Design the shaft of a submerged 12 V motor that drives a pool vacuum's propeller directly at 1,200 rpm. Heights are from the lower face of the lower bearing.

| Neighbour | Bore, mm | Height, mm |
|---|---|---|
| Bearing 6000, takes thrust | 10 | 0 to 8 |
| Armature core | 12.99 | 43.5 to 95.5 |
| Commutator | 13.99 | 133 to 158 |
| Bearing 6901 | 12 | 160 to 166 |
| Two lip seals | for 10 | 168 to 182 |
| V-ring | for 10 | 184 to 188.5 |
| Drive pin, 2.5 mm, across | – | 193.5 |
| Propeller hub | 8.7 | 191 to 210 |
| M8 nut | – | 211.5 to 218.3 |

Torque peaks at 1.5 N m; thrust is 156 N downward. The upper end runs in chlorinated water. Core and commutator must not slip or creep. 3,000 a year.

The wet end rules out plain steel, so the whole shaft is 316, 222 mm long. Its seal land stays unhardened, which is its weak point against grit.

Every part has to slide to its place, so the diameters step down from a 16 mm collar toward both ends. The core goes on from below, onto 13 mm; the commutator from above, onto 14 mm. Each is pressed on a knurl until it stops at the collar. A shoulder above the lower bearing passes the thrust to its inner ring.

The 10 mm seal land ends in a 20 degree lead-in, so the lips aren't cut at assembly. The pin's hole lies beyond it, in the 8.5 mm step, where its edges never meet a lip. That drilled step is the weakest in torsion: 1,500 / 89 mm³ = 17 MPa at peak.

Each end is turned up to the collar. Then both bearing seats and the land are ground in line, since run-out there would wear the seals.

CAD program (CadQuery, mm):

```python
"""Shaft. Core and commutator are pressed on knurls from opposite ends, up to the collar between them. Each step clears what passes over it.
z = 42 is the lower face of the lower bearing, the brief's height 0."""

import math
import cadquery as cq

TUBE_Z = (73, 150)
LOWER_BEARING, UPPER_BEARING = (10, 26, 8), (12, 24, 6)  # 6000, 6901
LOWER_BEARING_Z = 42
UPPER_BEARING_Z = 202
CORE_L = 52
CORE_Z = sum(TUBE_Z) / 2
BEARING_PRESS = 0.01
COMMUTATOR_Z = (175, 200)
SHAFT_D, CORE_SEAT_D, COMMUTATOR_SEAT_D, SHAFT_TAIL_D = 16, 13, 14, 12.5
LAND_D, LAND_TOP, PROP_SEAT_D, LEAD_IN_ANGLE = 10, 231, 8.5, 20  # the seals' land and its lead-in to ISO 6194
SHAFT_TOP, SHAFT_THREAD = 264, (8, 16)
PIN_Z = 235.5
PIN_HOLE = 2.6


def tan(degrees):
    return math.tan(math.radians(degrees))


def ramp(big, small):
    return (big - small) / 2 / tan(LEAD_IN_ANGLE)


def shaft_ends():
    """Corners (diameter, z) from the nose end and from the propeller end to the collar."""
    lower, upper = LOWER_BEARING[0] + BEARING_PRESS, UPPER_BEARING[0] + BEARING_PRESS
    (thread_d, thread_l), foot, crown_z = SHAFT_THREAD, LOWER_BEARING_Z + LOWER_BEARING[2], UPPER_BEARING_Z + UPPER_BEARING[2]
    core = (CORE_Z - CORE_L / 2, CORE_Z + CORE_L / 2)
    nose_end = [
        (LOWER_BEARING[0] - 1, LOWER_BEARING_Z),
        (lower, LOWER_BEARING_Z + 0.5),
        (lower, foot),
        (SHAFT_TAIL_D, foot),
        (SHAFT_TAIL_D, core[0] - ramp(CORE_SEAT_D, SHAFT_TAIL_D)),
        (CORE_SEAT_D, core[0]),
        (CORE_SEAT_D, core[1]),
        (SHAFT_D, core[1]),
    ]
    propeller_end = [
        (thread_d - 1.6, SHAFT_TOP),
        (thread_d, SHAFT_TOP - 0.8),
        (thread_d, SHAFT_TOP - thread_l),
        (PROP_SEAT_D, SHAFT_TOP - thread_l - 0.25),
        (PROP_SEAT_D, LAND_TOP + ramp(LAND_D, PROP_SEAT_D)),
        (LAND_D, LAND_TOP),
        (LAND_D, crown_z + 0.5),
        (UPPER_BEARING[0] - 1, crown_z + 0.5),
        (upper, crown_z),
        (upper, UPPER_BEARING_Z),
        (COMMUTATOR_SEAT_D, UPPER_BEARING_Z),
        (COMMUTATOR_SEAT_D, COMMUTATOR_Z[0]),
        (SHAFT_D, COMMUTATOR_Z[0]),
    ]
    return nose_end, propeller_end


nose_end, propeller_end = shaft_ends()
outline = [(0, LOWER_BEARING_Z), *((d / 2, z) for d, z in nose_end + propeller_end[::-1]), (0, SHAFT_TOP)]
pin_hole = cq.Workplane("YZ", origin=(0, 0, PIN_Z)).circle(PIN_HOLE / 2).extrude(SHAFT_D / 2, both=True)

result = (
    cq.Workplane("XZ")
    .polyline(outline)
    .close()
    .revolve(360, (0, 0, 0), (0, 1, 0))
    .cut(pin_hole)
)
```
